A camera in the middle of a carrier's lift frame reads a code label under the rack above, and this piece holds it, gives it a clear view and closes the frame's opening against dust. Taking the frame's top as zero, the rack lies 41 mm up; the opening is 195 × 137 mm inside a rebate 235 × 153 mm and 2.5 mm deep, with M4 threads at ±108 and ±40 mm, and a flat lid with a 187 × 129 mm window lies on top. The camera body is 42 mm square and 30 mm deep, with a sealed 35 mm barrel and two M3 threads at (17, 17) and (−17, −17); it needs about 100 mm to the label, another device stands 134 mm down, and 800 are needed a year.

The camera's distance sets the depth. With the floor 62 mm below the frame's top, the rack is 62 + 41 = 103 mm away.

From a 48 mm square floor, just larger than the camera, the walls open to a mouth of 186 × 128 mm, so they stay out of the picture. The slope also lets the moulding leave a plain two-part tool without slides. ABS is enough, because the well carries only a small camera.

The flange is 2.5 mm thick, which equals the rebate's depth, so it ends flush with the frame and the lid lies flat over both. The flange is 24 mm wide at the two ends, where the M4 screws are, and 12 mm along the sides. The barrel fills a 35.4 mm hole in the floor, which leaves 0.2 mm all round, and the camera's wider body closes this gap from below. Two 3.4 mm holes take the camera's screws from above.

The part in FreeCAD (millimetres):

```python
"""Camera well."""

import math

import FreeCAD as App
import Part
from FreeCAD import Vector


def both(points):
    """The points and their mirror images across the centre line."""
    return [(s * p[0], *p[1:]) for s in (1, -1) for p in points]


WELL_X, WELL_Y, WELL_DEPTH, WELL_FLOOR, WELL_WALL, WELL_FLANGE = 93, 64, 62, 24, 2.5, 24
WELL_SCREWS = both([(108, -40), (108, 40)])
RACK_LIGHT_D, UPPER_CAMERA_SCREWS = 35, [(17, 17), (-17, -17)]  # the camera's sealed barrel, with lens and ring light, fills the well's floor
CLEAR = {3: 3.4, 4: 4.5, 5: 5.5, 6: 6.6, 8: 9, 10: 11, 12: 13.5}


def rounded(x, y, radius, z):
    """A rounded rectangle at height z, reaching x and y to each side of the centre."""
    arcs = [
        Part.makeCircle(radius, Vector(sx * (x - radius), sy * (y - radius), z), Vector(0, 0, 1), a, a + 90)
        for sx, sy, a in ((1, 1, 0), (-1, 1, 90), (-1, -1, 180), (1, -1, 270))
    ]
    edges = []
    for arc, following in zip(arcs, arcs[1:] + arcs[:1]):
        edges += [arc, Part.makeLine(arc.Vertexes[-1].Point, following.Vertexes[0].Point)]
    return Part.Wire(edges)


def well_flange():
    """The flange, narrowing by 1 degree on its way down."""
    x, y, draft = WELL_X + WELL_FLANGE, WELL_Y + 12, WELL_WALL * math.tan(math.radians(1))
    top = rounded(x, y, 12, 0)
    bottom = rounded(x - draft, y - draft, 12 - draft, -WELL_WALL)
    return Part.makeLoft([top, bottom], True, True)


def well_funnel(wall):
    sections = [
        rounded(x + 1.3 * wall, y + 1.3 * wall, 4 + 1.3 * wall, z)
        for z, x, y in ((0, WELL_X, WELL_Y), (-WELL_DEPTH - wall, WELL_FLOOR, WELL_FLOOR))
    ]
    return Part.makeLoft(sections, True, True)


def hole(x, y, radius):
    return Part.makeCylinder(radius, WELL_DEPTH + WELL_WALL + 10, Vector(x, y, -WELL_DEPTH - WELL_WALL - 5))


well = well_flange().fuse(well_funnel(WELL_WALL)).removeSplitter()
well = well.cut(well_funnel(0))
well = well.cut(hole(0, 0, RACK_LIGHT_D / 2 + 0.2))
for x, y in WELL_SCREWS:
    well = well.cut(hole(x, y, CLEAR[4] / 2))
for x, y in UPPER_CAMERA_SCREWS:
    well = well.cut(hole(x, y, CLEAR[3] / 2))

result = well.removeSplitter()
Part.show(result)
```
